This plate forms the roof of a diaphragm pump's chamber and one side of both valves, for gas at up to 2.4 bar with water and ethanol vapour (datum: the chamber's axis on the crankcase deck; x right, y back). Below, the diaphragm's top stands flat over 24 mm at height 2.2 and curves to 0 at 37 mm diameter, its bead lies in a groove 39 to 44 mm across and must be clamped there, and the deck, 45.6 mm wide between two rails 1 mm high, has 2.5 mm holes at (±21, 12.5); at height 4 a foam gasket needs a ledge round a cover with a 41.6 mm square opening, inside a roof slot 47 mm wide; above lies the head plate, with peg holes 2.6 mm wide at (−6, −14) and 3.4 mm at (6, 14), and four M3 screws on a 35 mm square pass through. Rubber valve discs, 11.5 mm across with a 1.5 mm rim and a 6 mm flap 0.9 mm thick, lie in the joint at x = ±10, the left one opening upward and the right one downward; 5,000 a year.

PPS with 40% glass resists the vapours and keeps its shape under the screws, and moulding forms roof, seats and pegs at once.

- **Roof:** it follows the diaphragm 0.2 mm above its flat, to keep dead volume small.
- **Outline:** 45 mm square up to the gasket's ledge at 4 mm, then 41 mm square through the cover, 5.5 mm high in all.
- **Left valve:** a seat round a 3 mm hole, level with the flap's underside, so the flap lies on it without preload.
- **Right valve:** a pocket 7.4 mm wide and 1.3 mm deep, which stops the flap after 0.85 mm. Its two 2.4 mm holes reach 0.6 mm past the flap's edge, so an open flap cannot cover them.
- **Rims:** each sits in a recess 0.6 mm deep, half of the 1.2 mm that squeezes it by a fifth.
- **Pegs:** their unequal sizes and offset places allow only one way round.

Coring 1.5 mm deep saves material, but does not even out the walls: it leaves 1.6 mm over the chamber, against 4 to 5.5 mm outside it. The first mouldings must be checked for sink and warp at the valve seats and on the underside.

The part in CadQuery (millimetres):

```python
"""Intermediate plate."""

import cadquery as cq

DRAFT = 1
SNUG = 0.1
M3_CLEAR = 3.4
TOP = 106
DECK, JOINT, PLATE_W, LEDGE_W = 102, 107.5, 41, 45  # the plate's faces, as heights over the bench like TOP, and its widths above and below the gasket's ledge; the solid itself starts at z = 0 on the deck
HEAD_PEGS, DECK_PEGS = {(-6, -14): 2.4, (6, 14): 3.2}, [(-21, 12.5), (21, 12.5)]  # they centre the plates, which close one way only
PEG_L, DECK_PEG_HOLE = 2.5, 2.5
BOLT_PITCH = 35
BARB_PITCH = 20
VALVE_D = 11.5
VALVE_GAP = 1.2
FLAP_D = 6
FLAP_T = 0.9
SEAT_HOLE, POCKET, POCKET_HOLE, POCKET_PITCH, LAND_D = 3, (7.4, 1.3), 2.4, 4.8, 15
CORING, CORING_RIB, CORING_PITCH = (38.4, 37), 1.6, 12
LEAD_IN = 0.4
CHAMBER_D, PISTON_D, DOME, TOP_GAP = 37, 24, 2.2, 0.2
BOLTS = [(x * BOLT_PITCH / 2, y * BOLT_PITCH / 2) for x in (-1, 1) for y in (-1, 1)]
BARBS = [(-BARB_PITCH / 2, 0), (BARB_PITCH / 2, 0)]  # outlet on the left, inlet on the right


def turned(points):
    """A body of revolution about z from its half section (r, z)."""
    return cq.Workplane("XZ").polyline(points).close().revolve(360, (0, 0, 0), (0, 1, 0))


def rounded_square(width, radius):
    return cq.Sketch().rect(width, width).vertices().fillet(radius)


def valve_room(seat):
    """Half of a valve's room, from the plates' joint at z = 0 upward: a seat round one hole, or a pocket with two."""
    room = cq.Workplane("XY").circle(VALVE_D / 2 + 0.25).extrude(VALVE_GAP / 2)
    if seat:
        # the flap lies flat on it
        land = cq.Workplane("XY", origin=(0, 0, FLAP_T / 2)).circle(FLAP_D / 2 - 0.5).extrude(1)
        hole = cq.Workplane("XY").circle(SEAT_HOLE / 2).extrude(JOINT - DECK)
        return room.cut(land).union(hole)
    pocket = cq.Workplane("XY").circle(POCKET[0] / 2).extrude(POCKET[1])
    holes = (
        cq.Workplane("XY")
        .pushPoints([(-POCKET_PITCH / 2, 0), (POCKET_PITCH / 2, 0)])
        .circle(POCKET_HOLE / 2)
        .extrude(JOINT - DECK)
    )
    return room.union(pocket).union(holes)


def coring(depth):
    """Pockets between the ribs of both head plates, clear of valve lands, screw bosses and pegs."""
    outline = (
        cq.Sketch()
        .rect(*CORING)
        .push([(-CORING_PITCH / 2, 0), (CORING_PITCH / 2, 0)])
        .rect(CORING_RIB, PLATE_W, mode="s")
    )
    pockets = cq.Workplane("XY").placeSketch(outline).extrude(depth, taper=DRAFT)
    for places, r in ((BARBS, LAND_D / 2), (BOLTS, 4), (list(HEAD_PEGS), 3)):
        pockets = pockets.cut(
            cq.Workplane("XY").pushPoints(places).circle(r).extrude(depth, taper=-DRAFT)
        )
    return pockets


def crown(top, rim):
    """Half section of the diaphragm's upper face, and of the chamber's roof: flat at the height top, curving down to rim."""
    return (
        cq.Workplane("XZ")
        .moveTo(0, top)
        .lineTo(PISTON_D / 2, top)
        .spline([(CHAMBER_D / 2, rim)], tangents=[(1, 0), (1, 0)], includeCurrent=True)
    )


def peg(d):
    return turned([(0, 0), (d / 2, 0), (d / 2 - 0.05, PEG_L - LEAD_IN), (d / 2 - LEAD_IN, PEG_L), (0, PEG_L)])


high, ledge = JOINT - DECK, TOP - DECK
plate = (
    cq.Workplane("XY", origin=(0, 0, ledge / 2))
    .placeSketch(rounded_square(LEDGE_W, (LEDGE_W - BOLT_PITCH) / 2))
    .extrude(ledge / 2, both=True, taper=DRAFT)
)
plate = plate.union(
    cq.Workplane("XY", origin=(0, 0, ledge))
    .placeSketch(rounded_square(PLATE_W, 2))
    .extrude(high - ledge, taper=DRAFT)
)

# the chamber's roof
chamber = crown(DOME + TOP_GAP, 0).lineTo(0, 0).close().revolve(360, (0, 0, 0), (0, 1, 0))
plate = plate.cut(chamber)

plate = plate.cut(cq.Workplane("XY").pushPoints(BOLTS).circle(M3_CLEAR / 2).extrude(high))
plate = plate.cut(coring(high - ledge).mirror("XY").translate((0, 0, high)))
for (x, y), seat in zip(BARBS, (True, False)):
    room = valve_room(seat).rotate((0, 0, 0), (1, 0, 0), 180)
    plate = plate.cut(room.translate((x, y, high)))

for (x, y), d in HEAD_PEGS.items():
    plate = plate.union(peg(d).translate((x, y, high)))
for x, y in DECK_PEGS:
    deck_peg = peg(DECK_PEG_HOLE - 2 * SNUG).rotate((0, 0, 0), (1, 0, 0), 180)
    plate = plate.union(deck_peg.translate((x, y, 0)))

result = plate
```
